Rotor shaft for a small robot joint: 3,000 rpm, 1.1 Nm peak. It must be hollow, because an 11 mm cable tube passes through it at another speed. Positions are along the axis, from the joint's datum:

- -39: fixed limit for the front end
- -38 to -35: lip seal for a 14 mm track
- -24 to -16: wave generator, 16 mm bore with a 1 mm flat
- -14.5 to -11.5: lip seal for a 16 mm track
- -11 to -6 and 11.8 to 16.8: ball bearings, 17 mm bore
- -2.5 to 10.5: bonded magnet ring, 19.5 mm bore
- 16.8 to 34.5: brake hub and encoder ring, 16 mm bores, driven by a 1 mm flat from 19 on
- 34.5 to 36.5: ring nut M16 × 0.5, which clamps them against the rear bearing

The wave generator and both seals slide on from the front, after the bearings. Grease on the front side. 300 a year.

Seal tracks and bearing seats need a hard, fine surface, so the shaft is turned from 42CrMo4 and ground there. Strength is no issue: 1.1 Nm causes about 2 MPa in the 16 mm section.

The order of assembly sets the steps. Diameters rise from the front: 14 mm for the first seal, 16 for wave generator and second seal, 17 for the bearing, 19.4 for the magnets. Each piece so passes freely over the tracks before its own. Toward the rear the shaft falls again to 17 and 16 mm.

The 12 mm bore leaves 0.5 mm round the cable tube. It also leaves a wall of only 1 mm at the front track and under the flats, so the flats go no deeper than 1 mm.

The bearings seat on 17.01 mm, a light press. The magnet ring has 0.06 mm for glue and rests against a small collar, which sets its place. The shaft is 75 mm long and ends flush with the nut.

CAD program (build123d, mm):

```python
"""Small rotor shaft."""

import math
from types import SimpleNamespace
from build123d import *

PILOT_PLAY = 0.04
GLUE_PLAY = 0.06
BEARING_GRIP = 0.01
GAP = 0.5


def around(circle, count, z=0, start=0, up=True):
    """Places on a bolt circle. Screws and drills go in along each place's -z."""
    return [Rot(0, 0, start + 360 * k / count) * Pos(circle / 2, 0, z) * Rot(0 if up else 180, 0, 0) for k in range(count)]


def radial(diameter, count, z=0, start=0):
    """Places round a cylinder, for screws that point at its axis."""
    return [Rot(0, 0, start + 360 * k / count) * Pos(diameter / 2, 0, z) * Rot(0, 90, 0) for k in range(count)]


def frame(origin, x, z):
    return Location(Plane(origin, x_dir=x, z_dir=z))


DECK = 800
ARM_X, ARM_Y, SHOULDER_OVER_DECK, SHOULDER_OVER_MOUNT = 82, 300, 73, 152
UPPER_ARM, FOREARM, TOOL_LENGTH = 425, 395, 100
POSE = (4, 29.5, 92, -30, -13, -2)  # J1 to J6, from the upright arm
RING_WALL = 2.5
CAP_SPIGOT = 1.5
BOARD_T, SUPPORT_T, UPPER_STANDOFF, ENCODER_RING_T, ENCODER_HEAD_T, RING_NUT_T = 1.6, 2, 5, 3, 3, 2
ENCODER_SHIM = (6, 3, 1)  # DIN 988, 0 to 2 thick in steps of 0.1: chosen by depth gauge, it sets the output encoder's gap to 0.5 +-0.1
WAVE_WASHER_T, BEARING_LIP, SHAFT_FLAT, PLATE_SUNK, OUTPUT_PILOT_H = 0.8, 1.4, 1, 2, 3
PIN_Z = 4
STANDOFF_START, TUBE_SOCKET_ANGLE, MOTOR_ANGLE, SIGNAL_ANGLES = 60, 120, 210, (275, 85, 328)  # the last: brake, rotor encoder, output encoder
MOTOR_SOCKET = (5, 12, 8)
BUS_D = 2.5
WIRE_BEND = 3.3


def joint_size(**sizes):
    """Works the stack of a module out from its lengths, from the output face to the cap."""
    j = SimpleNamespace(**sizes)
    j.offset = j.branch - j.face
    j.cup_floor = j.face + j.spigot_length
    j.output = j.cup_floor + j.cup_floor_t
    j.reducer_rear = j.output + j.reducer_length
    j.seal_z = j.reducer_rear + GAP
    j.front_bearing = j.seal_z + j.seal[1] + GAP
    j.front_top = j.front_bearing + j.bearing[2]
    j.motor_z = j.front_top - (j.bearing_boss[1] if j.bearing_boss else 0)  # on a boss, the front bearing reaches into the winding
    j.stack_z = j.motor_z + GAP + j.winding
    j.plate_z = j.stack_z + j.stack + j.winding + GAP
    j.plate_top = j.plate_z + j.plate_t
    j.rear_floor = j.plate_z + PLATE_SUNK
    j.rear_bearing = j.plate_top - BEARING_LIP - WAVE_WASHER_T - j.bearing[2]
    j.brake_top = j.plate_top + j.brake[1]
    j.rotor_nut_z = j.brake_top + GAP + ENCODER_RING_T
    j.shaft_top = j.rotor_nut_z + RING_NUT_T
    j.shaft_tip = j.output + OUTPUT_PILOT_H + GAP
    j.board_z = j.plate_top + j.standoff
    j.board_top = j.board_z + BOARD_T
    j.support_z = j.board_top + UPPER_STANDOFF + ENCODER_SHIM[2]
    j.output_ring_z = j.support_z - ENCODER_HEAD_T - GAP - ENCODER_RING_T
    j.tube_nut_z = j.support_z + SUPPORT_T
    j.tube_bearing_z = j.tube_nut_z - j.tube_bearing[2]
    j.tube_top = j.tube_nut_z + RING_NUT_T
    j.ring_bore = j.barrel - 2 * RING_WALL
    j.cup_d = j.ring_bore + GAP
    j.head_d = j.cup_d - 2 * j.head_sunk  # the joint screws bear close to the spigot, so that they are sheared and not bent
    j.cap_seat = j.top - CAP_SPIGOT
    j.nose_d = j.bearing[0] - 1
    j.tip_d = j.nose_d - 2 * SHAFT_FLAT
    j.tube_nut_d = j.tube[0] + 2.8
    j.tube_bore = j.tube[0] - 2 * j.tube[1]
    j.spigot = Pos(j.branch, 0, 0) * Rot(0, 90, 0)  # the branch's face, z outward
    j.radial_start = 180 / j.screws
    j.spigot_holes = radial(j.spigot_d, j.screws, j.spigot_length / 2, j.radial_start)
    j.pin_hole = radial(j.spigot_d, 1, PIN_Z)[0]
    j.reducer_holes = around(j.reducer_circle, j.bolts, j.reducer_seat, 180 / j.bolts, up=False)
    j.output_holes = around(j.output_circle, j.bolts, j.output, up=False)
    j.output_dowel = around(j.output_circle, 1, j.output, 180 / j.bolts, up=False)
    j.plate_holes = around(j.plate_circle, 4, j.plate_z, 45)
    j.cap_holes = around(j.cap_circle, 4, j.cap_seat, 45)
    j.brake_holes = around(j.brake_circle, 3, j.plate_top)
    j.standoff_holes = around(j.standoff_circle, 3, j.plate_top, STANDOFF_START)
    j.lead_hole = around(2 * j.motor_lead_r, 1, j.plate_top, MOTOR_ANGLE)
    j.rotor_head_holes = [Rot(0, 0, a) * Pos(j.brake_circle / 2, 0, j.brake_top) for a in (42, 78)]
    j.output_head_holes = around((j.output_head_d + j.tube_bearing[1] + 1) / 2, 2, j.support_z, 30)
    j.way_x = math.sqrt(((j.rear_bore - j.way_d) / 2 - 0.1) ** 2 - j.way_y**2)
    j.cable_ways = [Pos(j.way_x, side * j.way_y, j.rear_floor) for side in (1, -1)]
    edge, deep = j.board_d / 2, j.harness_socket[0]
    over = lambda angle, r: Rot(0, 0, angle) * Pos(r, 0, j.board_top)  # every socket is on top of the board; the leads from below rise in notches of its rim
    j.harness_mouth = j.harness_rise - WIRE_BEND * BUS_D  # the plug of the incoming harness goes in from the side
    j.harness_sockets = [over(0, j.harness_mouth - deep / 2), over(TUBE_SOCKET_ANGLE, edge - deep / 2 - 2)]
    j.motor_socket = [over(MOTOR_ANGLE, edge - MOTOR_SOCKET[0] / 2 - 2)]
    j.signal_sockets = [over(angle, r) for angle, r in zip(SIGNAL_ANGLES, (edge - 6.5, edge - 6.5, j.output_head_d / 2 + 12))]
    j.stud = j.board_m + 2
    j.tie_r = j.output_head_d / 2 + 4.5
    j.tie = Rot(0, 0, TUBE_SOCKET_ANGLE) * Pos(j.tie_r, 0, j.support_z + SUPPORT_T)
    j.harness_foot = Vector(edge - deep / 2 - 2, 0, j.board_top + j.harness_socket[2])  # from its plug the harness rises through the tie to its bend over the tube
    j.harness_bend = Vector(-0.1 * j.tube[0], 0, j.cap_roof + GAP)
    return j


LARGE = joint_size(
    name="Large", barrel=116, top=64, end=-59, face=-74, branch_d=112, branch=64, blend=6,
    cap_top=84, cap_edge=79, dish_d=94, dish=2.5, cap_circle=104, cap_screw=(3, 20), cap_counterbore=6, cap_grip=14,
    cap_bore=96, cap_roof=79, spigot_d=80, spigot_length=13, spigot_bore=58, screws=8, radial_screw=(4, 12), head_sunk=11, bolts=12, cup_floor_t=5,
    pocket_d=34, pocket_z=11, pocket_x=44, way_d=9, way_y=6, rear_bore=106, boss_d=7.2, corner_r=5.5, bearing_boss=(46, 2),
    # The reducer's 87 Nm are rated at 2000 rpm. Slow work may average 140 Nm, which the motor holds for good: 2 Nm x 100 x 0.7.
    # The level arm asks 109 Nm of J2 with the head, and 135 Nm with 5 kg in its place.
    reducer="high-torque long-cup strain wave reducer size 25 100:1, 87 Nm rated, 140 average, 204 peak, hollow, with input bearing and crossed-roller output bearing", rated=87, peak=204,
    reducer_length=46, reducer_seat=-28, reducer_flange=(107, 10), reducer_d=85, flexspline_d=63, wave_length=12,
    reducer_circle=96, reducer_screw=(4, 20), output_circle=48, output_screw=(5, 12), output_pilot=28, dowel=(4, 8),
    bearing=(25, 37, 7), bearing_name="BEARING 6805", ring_split=28.8, seal=(32, 4), shaft_bore=19, shoulder_d=28, lip_d=31,
    tube=(17, 1.5), tube_grip=0.05, tube_bearing=(17, 23, 4), tube_bearing_name="6703",
    motor="frameless BLDC motor 80 x 34, 48 V 620 W, 2 Nm (6 peak), 3000 rpm", stator_d=80, stator_bore=49, stack=24, winding=5, motor_lead_r=36.5,
    plate_d=96, plate_t=6, plate_circle=88, plate_screw=(3, 12),
    brake=(64, 14), brake_name="spring-applied friction brake 24 V 9 W, 2 Nm", brake_circle=56, brake_screw=(3, 20),
    standoff=20, standoff_circle=84, board_m=3, board_d=94, rotor_ring_d=44, output_ring_d=30, output_head_d=36,
    wire_d=2.4, lanes=(-2.6, 0, 2.6), motor_lead_d=2, lead_hole_d=6, harness_rise=43.75, motor_notch=234,
    harness_socket=(7, 20, 8), harness_pins=((-7, 2.4), (-2.2, 2.4), (2, 0.9), (4.5, 0.9), (7, 0.9)), harness_amps=(35, 60),
    board_loads=(13, 21, 64),  # A to the motor, A to the joints beyond (all that the supply gives), ohms of the brake
    grams=dict(fixed=950, output=400, wave=150, stator=610, rotor=170, brake=240, disc=30, washer=1.2))
SMALL = joint_size(
    name="Small", barrel=80, top=41, end=-45, face=-58, branch_d=77, branch=44, blend=4,
    cap_top=59, cap_edge=55.5, dish_d=64, dish=1.5, cap_circle=70, cap_screw=(2.5, 16), cap_counterbore=5, cap_grip=11,
    cap_bore=63, cap_roof=55, spigot_d=64, spigot_length=12.5, spigot_bore=46, screws=6, radial_screw=(4, 12), head_sunk=0, bolts=8, cup_floor_t=3.5,
    pocket_d=24, pocket_z=1, pocket_x=28.5, way_d=7, way_y=4.5, rear_bore=72, boss_d=6.4, corner_r=4.5, bearing_boss=None,
    # A short-cup unit, as the 79 mm case of the long-cup one is too large for this barrel. The level wrist asks 14 Nm of J4; the drive limits its current to the peak.
    reducer="short-cup strain wave reducer size 17 100:1, 16 Nm rated, 27 average, 37 peak, hollow, with input bearing and crossed-roller output bearing", rated=16, peak=37,
    reducer_length=27, reducer_seat=-24, reducer_flange=(73, 7), reducer_d=60, flexspline_d=43, wave_length=9,
    reducer_circle=66, reducer_screw=(3, 12), output_circle=34, output_screw=(4, 10), output_pilot=20, dowel=(3, 6),
    bearing=(17, 26, 5), bearing_name="BEARING 6803", ring_split=19.9, seal=(22, 3), shaft_bore=12, shoulder_d=19.5, lip_d=22,
    tube=(10, 1), tube_grip=0.04, tube_bearing=(10, 15, 4), tube_bearing_name="6700",
    motor="frameless BLDC motor 52 x 19, 48 V 120 W, 0.38 Nm (1.1 peak), 3000 rpm", stator_d=52, stator_bore=32, stack=12, winding=3.5, motor_lead_r=25.5,
    plate_d=63, plate_t=5, plate_circle=58, plate_screw=(2.5, 10),
    brake=(44, 12), brake_name="spring-applied friction brake 24 V 3 W, 0.35 Nm", brake_circle=37, brake_screw=(2, 16),
    standoff=18, standoff_circle=55, board_m=2.5, board_d=62, rotor_ring_d=29, output_ring_d=20, output_head_d=24,
    wire_d=1.6, lanes=(-2.1, -0.4, 1.8), motor_lead_d=1.4, lead_hole_d=4.5, harness_rise=29.25, motor_notch=237,
    harness_socket=(6, 15, 8), harness_pins=((-5.4, 1.8), (-1.8, 1.8), (1, 0.7), (2.6, 0.7), (4.2, 0.7), (5.8, 0.7)), harness_amps=(15, 30),
    board_loads=(2.5, 5, 192),
    grams=dict(fixed=340, output=130, wave=55, stator=150, rotor=40, brake=95, disc=12, washer=0.5))
BASE_HEIGHT = SHOULDER_OVER_MOUNT + LARGE.face
FLANGE_LENGTH = TOOL_LENGTH + SMALL.face
MOUNT = DECK + SHOULDER_OVER_DECK - SHOULDER_OVER_MOUNT
BASE = Pos(ARM_X, ARM_Y, MOUNT)
SHOULDER = BASE * Pos(0, 0, SHOULDER_OVER_MOUNT) * Rot(0, 0, POSE[0])
UPPER = SHOULDER * Rot(0, POSE[1], 0) * Pos(0, -LARGE.offset, 0)
FORE = UPPER * Pos(0, LARGE.offset, UPPER_ARM) * Rot(0, POSE[2], 0)
WRIST_1 = FORE * Pos(0, -SMALL.offset, FOREARM) * Rot(0, POSE[3], 0)
WRIST_2 = WRIST_1 * Pos(0, 0, SMALL.offset) * Rot(0, 0, POSE[4])
LARGE.at = [SHOULDER * Rot(0, 0, -90), UPPER * frame((0, 0, 0), (0, 0, 1), (0, -1, 0)), UPPER * frame((0, 0, UPPER_ARM), (0, 0, -1), (0, -1, 0))]
SMALL.at = [FORE * frame((0, 0, FOREARM), (0, 0, -1), (0, 1, 0)), WRIST_1 * frame((0, 0, 0), (0, 1, 0), (0, 0, -1)), WRIST_2 * frame((0, 0, 0), (0, 0, -1), (-1, 0, 0))]
TOOL = SMALL.at[2] * Pos(0, 0, -TOOL_LENGTH) * Rot(0, 0, 180 + POSE[5])
ELBOW_IN = frame((0, -LARGE.branch, 0), (0, 0, 1), (0, -1, 0))
LARGE.out = [spigot * Pos(0, 0, -LARGE.face) for spigot in (BASE * Pos(0, 0, BASE_HEIGHT), LARGE.at[0] * LARGE.spigot, FORE * ELBOW_IN)]
SMALL.out = [spigot * Pos(0, 0, -SMALL.face) for spigot in (SMALL.at[1] * SMALL.spigot, SMALL.at[2] * SMALL.spigot, TOOL * Pos(0, 0, FLANGE_LENGTH))]


def outline(*corners):
    """Half of a turned section, from (diameter, z) corners. A third number chamfers the corner, or rounds it if it is negative."""
    with BuildSketch(Plane.XZ) as half:
        with BuildLine():
            Polyline(*[(d / 2, z) for d, z, *_ in corners], close=True)
        make_face()
        for d, z, size in (corner for corner in corners if len(corner) == 3):
            vertex = half.vertices().sort_by_distance((d / 2, z, 0))[0]
            chamfer(vertex, size) if size > 0 else fillet(vertex, -size)
    return half.sketch


def block(x0, x1, y0, y1, z0, z1, mode=Mode.ADD):
    with Locations((x0, y0, z0)):
        Box(x1 - x0, y1 - y0, z1 - z0, align=Align.MIN, mode=mode)


def shaft_section(j, stock=0):
    """Stock is what the lathe leaves on the two bearing seats and the two seal tracks. Each track is smaller than what passes over it."""
    nose, seat, hub, front = j.nose_d - PILOT_PLAY, j.bearing[0] + BEARING_GRIP + stock, j.shoulder_d - GLUE_PLAY, j.reducer_rear - j.wave_length
    collar, rear, tip = j.stack_z - GAP, j.rear_bearing + j.bearing[2] - GAP, j.tip_d - PILOT_PLAY + stock
    return outline((j.shaft_bore, j.shaft_tip), (tip, j.shaft_tip, 0.4 + stock / 2), (tip, front), (nose + stock, front, 0.4 + stock / 2), (nose + stock, j.front_bearing), (seat, j.front_bearing, 0.3),
                   (seat, j.front_top), (hub, j.front_top), (hub, collar - 2, -0.8), (hub + 3, collar - 2), (hub + 3, collar), (hub, collar), (hub, j.rear_bearing, 0.3),
                   (seat, j.rear_bearing), (seat, rear, 0.3), (nose, rear), (nose, j.shaft_top, 0.3), (j.shaft_bore, j.shaft_top))


def shaft_flats(j):
    """From and to along the shaft: for the wave generator, and for brake disc and encoder ring."""
    return [(j.reducer_rear - j.wave_length, j.reducer_rear - 1), (j.plate_top, j.shaft_top)]


j = SMALL

with BuildPart() as part:
    revolve(shaft_section(j), Axis.Z)
    for z0, z1 in shaft_flats(j):
        block((j.nose_d - PILOT_PLAY) / 2 - SHAFT_FLAT, j.nose_d, -j.nose_d, j.nose_d, z0, z1, Mode.SUBTRACT)

result = part.part
```
